A ball nut swings a lift shaft through a pair of these, one on each side of its block, so 300 robots a year need 600. The shaft is a 50 mm steel tube, and the part is fixed to it for good. At 64 mm from the shaft's axis it holds a spherical plain bearing, 35 mm outside and 12 wide over its outer ring, on the block's trunnion pin. It hangs straight down at mid-stroke and swings 22° each way, 23.6° at the stop. The bearing's mid-plane lies 9 mm outside the block's side face, and the block sweeps through the corner between lever and shaft on that side. The pull at the bearing peaks at 18.8 kN, square to the lever.

I make it 12 mm thick, the width of the bearing's outer ring. That leaves 3 mm between lever and block. It is laser-cut from S355, and the bearing's seat is bored to N7 in the loose plate. The outline is two rounds joined by tangents: radius 38 at the shaft, 27 at the bearing.

Round the bearing there are at least 9.5 mm of metal, so 18.8 kN gives at most about 82 MPa. Where the lever leaves the tube it is 68 wide, and 18.8 kN × 39 mm bends it to about 78 MPa. The shaft hole is 50.2, a slip fit for the welding jig. Only the outer face is welded, with a fillet of leg 8, because the block passes through the inner corner.

The part in OpenSCAD (millimetres):

```openscad
// Drive lever.

$fn = 96;
eps = 0.01;

WELD_GAP = 0.2;
LEAD_IN = 0.5;
// ISO 12240-1 spherical plain bearing GE20
GE20_OUTER = 35;
GE20_OUTER_W = 12;
SEAT_N7 = [-0.033, -0.008];  // its seat, from the ring's size; drawn at the middle
EYE_D = round(100 * (GE20_OUTER + (SEAT_N7[0] + SEAT_N7[1]) / 2)) / 100;
DRIVE_ARM = 64;
CRANK_HUB_R = 35;
TUBE_D = 50;
LINK_R = 24;
LEVER_T = GE20_OUTER_W;

// Two round ends and their tangents.
module lever(radius, reach, tip_radius, angle = 0) {
    rotate(angle)
        hull() {
            circle(radius);
            translate([reach, 0]) circle(tip_radius);
        }
}

// Round holes, to be cut from a sketch.
module holes(points, diameter) {
    for (p = points)
        translate(p) circle(d = diameter);
}

// Cutter for the chamfer at the mouth of a bore, with the top face at z = 0.
module lead_in(diameter) {
    translate([0, 0, -LEAD_IN - eps])
        cylinder(h = LEAD_IN + 2 * eps,
                 r1 = diameter / 2 - eps,
                 r2 = diameter / 2 + LEAD_IN + eps);
}

difference() {
    linear_extrude(height = LEVER_T)
        difference() {
            lever(CRANK_HUB_R + 3, DRIVE_ARM, LINK_R + 3, -90);
            holes([[0, 0]], TUBE_D + WELD_GAP);
            holes([[0, -DRIVE_ARM]], EYE_D);
        }
    translate([0, -DRIVE_ARM, LEVER_T]) lead_in(EYE_D);
}
```
